- Holds the left landing leg of a drone on the frame's side; the leg comes off by hand.
- Datum: the point where the strut's axis meets the wall. x runs aft, y up the wall.
- Frame: nylon wall 3 mm thick, with 4.5 mm holes at (±21.6, -20) and (±21.6, 24). The whole pattern is turned 3°, its aft side up.
- Strut: carbon tube, 24.96 mm across, at 35° to the wall, pointing down and out, and turned 3° with the hole pattern, so it leans slightly aft. Its end lies 24 mm from the datum along its axis.
- Cross pin: 3 mm, level, crossing the strut's axis at 30 mm. A notch in the strut sits on it.
- Clamp ring: from 50 to 76 mm along the axis. Its bore narrows outward by 1° a side, from 30.5 to 29.6 mm. It must be able to squeeze the strut.
- Load: 221 N upward at the skid, 288 mm along the strut, so 36 N m at the wall.
- Outdoors; 12,000 a year.

The 36 N m has to spread into a thin nylon wall, so the socket needs a broad foot and a stiff barrel. Both come in one A380 die casting, painted against the weather.

The foot is a plate 3.5 mm thick. It reaches 36 mm above the datum, and the landing load presses on that upper edge. The two lower screws, 56 mm below it, then pull with about 36 / 0.056 / 2 = 320 N each.

The barrel is about 34 mm across round a 25 mm bore, which is reamed because cast draft would let the strut rock. The stress is about 12 MPa just outside the foot, and at most about 22 MPa in the slit neck. The foot's side is cored out to save metal.

From 50 mm outward the barrel steps down to a neck for the clamp, which narrows from 30.5 to 29.6 mm like the ring's bore. Two 3 mm slits let the neck close on the strut. The mouth is chamfered to 27 mm, so the strut finds its way in. The pin's hole is reamed right through, level when mounted.

The part in CadQuery (millimetres):

```python
"""Left leg socket.

The origin is the brief's datum, but z runs down the strut's axis. LEG_FLANGE turns the hole pattern's x and y, which lie on the wall, into this frame.
"""

import math
import cadquery as cq


def sin(angle):
    return math.sin(math.radians(angle))


def cos(angle):
    return math.cos(math.radians(angle))


def tan(angle):
    return math.tan(math.radians(angle))


DRAFT = 1
M4_CLEAR = 4.5
LEG_SPLAY, LEG_RAKE = 34, 3
LEG_TILT = 90 - LEG_SPLAY - DRAFT
LEG_FLANGE = cq.Plane(origin=(0, 0, 0), xDir=(1, 0, 0), normal=(0, sin(LEG_TILT), cos(LEG_TILT)))
LEG_PLATE, LEG_PLATE_T = [(20, -30), (25.5, -24), (28, 28), (19, 36), (-19, 36), (-28, 28), (-25.5, -24), (-20, -30)], 3.5
LEG_SCREWS = [(21.6, -20), (-21.6, -20), (21.6, 24), (-21.6, 24)]
STRUT_D = 25
STRUT_TOP = 24
LEG_SOCKET_D = 35
LEG_NECK_D = 30.5
LEG_NECK = 50
LEG_MOUTH = 76
LEG_KEY_Z, LEG_KEY_D = 30, 3
# the cross pin's hole lies level once the leg is splayed and raked
LEG_KEY_TURN = -math.degrees(math.atan2(
    sin(LEG_RAKE) * cos(DRAFT),
    cos(LEG_RAKE) * cos(DRAFT) * cos(LEG_TILT) - sin(DRAFT) * sin(LEG_TILT),
))


def turned(profile):
    """A profile of (radius, z), revolved about z."""
    return cq.Workplane("XZ").polyline(profile).close().revolve(360, (0, 0), (0, 1))


def leg_socket_casting():
    body = turned([
        (0, -40),
        (LEG_SOCKET_D / 2 + 0.3, -40),
        (LEG_SOCKET_D / 2 - 1, LEG_NECK),
        (LEG_NECK_D / 2, LEG_NECK),
        (LEG_NECK_D / 2 - (LEG_MOUTH - LEG_NECK) * tan(DRAFT), LEG_MOUTH),
        (0, LEG_MOUTH),
    ])
    above_wall = cq.Workplane(LEG_FLANGE).rect(900, 900).extrude(500)
    plate = (
        cq.Workplane(LEG_FLANGE)
        .polyline(LEG_PLATE).close()
        .pushPoints(LEG_SCREWS).circle(M4_CLEAR / 2)
        .extrude(LEG_PLATE_T)
    )

    core_r, core_end = (STRUT_D - 0.8) / 2, STRUT_TOP - 4
    core = turned([
        (0, core_end),
        (core_r - (LEG_MOUTH - core_end) * tan(DRAFT), core_end),
        (core_r, LEG_MOUTH),
        (0, LEG_MOUTH),
    ])

    # the slits let the neck close on the strut
    slit_top, slit_end = LEG_MOUTH + 1, LEG_NECK + 2
    slit_w = 1.5 - (slit_top - slit_end) * tan(1.5)
    slits = (
        cq.Workplane("XZ")
        .polyline([(-slit_w, slit_end), (slit_w, slit_end), (1.5, slit_top), (-1.5, slit_top)]).close()
        .extrude(25, both=True)
    )
    return body.intersect(above_wall).union(plate).cut(core).cut(leg_socket_room()).cut(slits)


def leg_socket_room():
    return turned([(0, -40), (14.6, -40), (13.3, STRUT_TOP - 9), (11, STRUT_TOP - 4), (0, STRUT_TOP - 4)])


def strut_bore():
    """The reamed bore, with its countersunk mouth and the drill's point."""
    r, end = STRUT_D / 2, STRUT_TOP - 2
    return turned([
        (0, end - 0.6 * r),
        (r, end),
        (r, LEG_MOUTH - 1),
        (r + 2, LEG_MOUTH + 1),
        (0, LEG_MOUTH + 1),
    ])


key_hole = (
    cq.Workplane("YZ", origin=(0, 0, LEG_KEY_Z))
    .circle(LEG_KEY_D / 2)
    .extrude(LEG_SOCKET_D / 2 + 1, both=True)
    .rotate((0, 0, 0), (0, 0, 1), LEG_KEY_TURN)
)

result = leg_socket_casting().cut(key_hole).cut(strut_bore())
```
